A hand-set screw presses one or two rubber rings round a sliding rod, and so sets how firmly a model's cylinder holds its pose.

Depths are from the front face of the housing it screws into.

- The housing is 5.2 mm outside with a 3.6 mm bore, tapped M4 × 0.5 to a depth of 4.3 mm.
- The rod is 2 mm and slides through the screw.
- The rings' floor is 5.7 mm deep with one ring and 6.4 mm with two. The rings are 1.8 mm inside and 1 mm thick. Each has 1.15 mm of room before setting, and the screw must have a further 0.45 mm of travel for each.
- It is turned with the fingers, never drawn tight, and should look like a plain cylinder end.
- On one cylinder in three, a guard of 5.9 mm bore, open along one side, runs 2.45 mm past the housing's front face and round the screw's head.
- It takes no end-stop load. Rod drag is up to 6.5 N.
- Indoor use, 75 a year.

Fully home, the tip must reach 5 mm deep: the 5.7 mm floor less 0.7 mm, which is one ring's 1.15 mm of room less the 0.45 mm of travel. With two rings the same 5 mm leaves 1.4 mm, so one length suits both.

The rings stop the screw before that. Rubber keeps its volume, and a ring's 6.9 mm³ fills the 7.04 mm² between rod and bore over a length of 0.98 mm. Each ring is therefore solid after 0.17 mm of travel, and the head then still stands 0.28 mm off the housing with one ring and 0.56 mm with two. The rest of the travel is spare.

The tap ends at 4.3 mm, so the thread cannot run to the tip. It stops at 3.8 mm, and a plain nose of 3.3 mm diameter continues for 1.2 mm to press the ring. Next to the head, 0.9 mm is left without thread. That equals the travel for two rings, so the thread stays inside the housing even before setting.

It is turned from brass bar, which takes the fine thread cleanly, and painted black. The bore is 2.1 mm, 0.1 mm over the rod, and the rubber does the gripping.

The head is 2 mm long and 5.5 mm across. It stands 0.15 mm proud of the housing all round, enough for fingertips where the head is free. It is left smooth, as no tool should tighten it.

In the guarded cylinder fingertips cannot pinch the head: the guard leaves only 0.2 mm round it, and on the open side just 0.75 mm of it stands out. The guard's designer is therefore asked to shorten it by 2.45 mm, to end flush with the housing's front face. That frees the head over its whole length, so the same screw suits all three cylinders.

The model, in FreeCAD:

```python
"""Gland. Its nose points along Z, at the O-ring."""

import FreeCAD as App
import Part
from FreeCAD import Vector

LARGE = dict(rod=2, seat=3.6, thread=4, barrel=5.2)
GLAND = 2
GLAND_RIM = 0.15
GLAND_SPIGOT = 5
GLAND_NOSE = 1.2
GLAND_RELIEF = 0.9
ROD_PLAY = 0.1
GLAND_THREAD = GLAND_SPIGOT - GLAND_NOSE

size = LARGE

thread = Part.makeCylinder(
    size["thread"] / 2, GLAND_THREAD - GLAND_RELIEF, Vector(0, 0, GLAND_RELIEF)
)
rim = Part.makeCylinder(size["barrel"] / 2 + GLAND_RIM, GLAND, Vector(0, 0, -GLAND))
spigot = Part.makeCylinder((size["seat"] - 3 * ROD_PLAY) / 2, GLAND_SPIGOT)
bore = Part.makeCylinder(
    (size["rod"] + ROD_PLAY) / 2, GLAND + GLAND_SPIGOT + 2, Vector(0, 0, -GLAND - 1)
)

result = rim.multiFuse([spigot, thread]).cut(bore).removeSplitter()
Part.show(result)
```
